Top closure for a small welded lifting tower, 150 a year.

Datum: the tower's rear face and its middle plane. Forward is positive.

- Two side plates, 9.5 mm thick, run from 0 to 58 mm forward. Their inner faces are 78.4 mm from the middle plane. A rear plate joins them.
- Two upright guide rods stand 38 mm forward and 52 mm each side. Each ends in a 19.9 mm round spigot, which needs sideways support but must stay free to slide up and down.
- A lifting mast between the rods rises past the top. It is 58.5 mm wide and reaches from 23 mm forward to beyond the front.

Each rod pushes fore and aft with up to 3.4 kN, reached when a 350 kg pane hangs from the tower 20° short of flat, with the mast right up and the load 45 mm to one side. The space behind the tower is free for 80 mm. The machine works outdoors.

The cap ties the two sides together, steadies the rods and lets the mast through. A flat S355 plate of 9.53 mm does all three, and laser cutting gives the outline without tooling.

The front is open in a slot 64 mm wide, which starts 20 mm forward of the rear face. That leaves nearly 3 mm beside the mast and 3 mm behind it. The strip behind the slot joins the two halves.

Two 20 mm holes take the spigots with 0.1 mm of play, so they slide but hardly rattle. They are drilled after cutting for a true bore. 3.4 kN on 19.9 × 9.5 mm is only 18 MPa. The welded tower is painted against rust, but these two bores are masked and greased: 0.05 mm of paint on their walls would use up all the play.

The plate's sides end 3 mm inside the tower's outer faces, which leaves a ledge for the weld. The rear edge runs straight across, 8 mm behind the tower's rear face, which leaves a corner for the weld to the rear plate. It carries no tongue with an eye: no need calls for one, and the hole would invite a hook or shackle, for which no load is set or worked out.

The part in FreeCAD (millimetres):

```python
"""Tower cap. x points forward and starts 62 mm behind the tower's rear face; y = 0 is the middle plane, and the underside lies at z = 0."""

import FreeCAD as App
import Part
from FreeCAD import Vector

T10 = 9.53
TOWER_Y = 78.4
TOWER_BACK = 62
TOWER_FRONT = 120
GUIDE_X = 100
GUIDE_Y = 52
ROD_SLEEVE_HOLE = 20


def upright_edges(shape, *xs):
    """The edges along z that stand at one of the given x."""
    return [e for e in shape.Edges
            if e.BoundBox.ZLength > T10 / 2 and any(abs(e.CenterOfMass.x - x) < 0.01 for x in xs)]


half, mast = TOWER_Y + T10 - 3, 32
back = TOWER_BACK - 8

cap = Part.makeBox(TOWER_FRONT - back, 2 * half, T10, Vector(back, -half, 0))
cap = cap.cut(Part.makeBox(TOWER_FRONT - 82 + 1, 2 * mast, T10 + 2, Vector(82, -mast, -1)))
cap = cap.makeFillet(6, upright_edges(cap, 82))
cap = cap.makeFillet(3, upright_edges(cap, back, TOWER_FRONT))

for y in (-GUIDE_Y, GUIDE_Y):
    cap = cap.cut(Part.makeCylinder(ROD_SLEEVE_HOLE / 2, T10 + 2, Vector(GUIDE_X, y, -1)))

result = cap
Part.show(result)
```
